- Hinge pin for a cam lever on a hose coupling; two per coupling, 40,000 a year.
- It crosses a fork of two aluminium ears, 20 mm over their outer faces, with a 7.7 mm slot between them.
- Measured from the lower outer face: both ears are reamed 4.00 mm, and the top 3.5 mm of the upper ear is opened to 4.10 mm.
- The lever between them is 7 mm thick with a 4.10 mm bore, and must swing freely.
- Load: 1,600 N across the pin, from the lever.
- It goes in from above with a small hand press, must not work out in use, and may not stand proud of either ear.
- Wet, outdoor service, with diesel and mild chemicals.

Bending decides the material. With 800 N at each ear's inner face and the load spread over the lever, the moment is 800 × 2.12 = 1,700 N·mm, or 268 MPa in a 4.01 mm pin. Soft 304 yields at about 230 MPa, so I use cold-drawn 304 wire ordered at 500 MPa.

The plain shank is 0.01 mm over the reamed holes: a light drive in both ears, with 0.09 mm of play in the lever. The shank carries the load.

Holding is left to the top 3.5 mm, where 14 pointed teeth are rolled up to 4.2 mm. Only their tips bite the 4.1 mm counterbore, 0.05 mm deep, so the ear isn't strained much. A 12° lead-in starts them straight.

The pin is 20 mm long, flush at both ends, with 0.4 mm chamfers. Cutting, one sizing blow and knurl rolling suit 40,000 a year, and there is no head to form. Passivation finishes it.

The model, in CadQuery:

```python
"""Pivot pin."""

import math

import cadquery as cq

EAR_TOP = 10
PIN_HOLE = 4
KNURL_SEAT_D = 4.1
PIN_D = PIN_HOLE + 0.01  # the plain shank bears the load: a light drive in both ears, free in the lever
PIN_L, PIN_CHAMFER = 2 * EAR_TOP, 0.4
KNURL_D, KNURL_TEETH = KNURL_SEAT_D + 0.1, 14  # pointed teeth, rolled up out of the shank: only their tips bite
KNURL_L, KNURL_LEAD = 3.5, 12  # its length, and the angle of its lead-in


def slope(angle):
    return math.tan(math.radians(angle))


r, knurl_from = PIN_D / 2, PIN_L - KNURL_L
teeth = [
    (radius * math.cos(i * math.pi / KNURL_TEETH), radius * math.sin(i * math.pi / KNURL_TEETH))
    for i, radius in enumerate([KNURL_D / 2, PIN_D - KNURL_D / 2] * KNURL_TEETH)
]
base = cq.Vector(0, 0, knurl_from)
knurl = (
    cq.Workplane("XY", origin=(0, 0, knurl_from))
    .polyline(teeth)
    .close()
    .extrude(KNURL_L)
    # the lead-in, and the chamfer at the top
    .intersect(cq.Workplane(obj=cq.Solid.makeCone(r, r + KNURL_L * slope(KNURL_LEAD), KNURL_L, base)))
    .intersect(cq.Workplane(obj=cq.Solid.makeCone(r - PIN_CHAMFER + KNURL_L, r - PIN_CHAMFER, KNURL_L, base)))
)
pin = (
    cq.Workplane("XY")
    .circle(r)
    .extrude(knurl_from)
    .edges("<Z")
    .chamfer(PIN_CHAMFER)
    .union(knurl)
)

result = pin
```
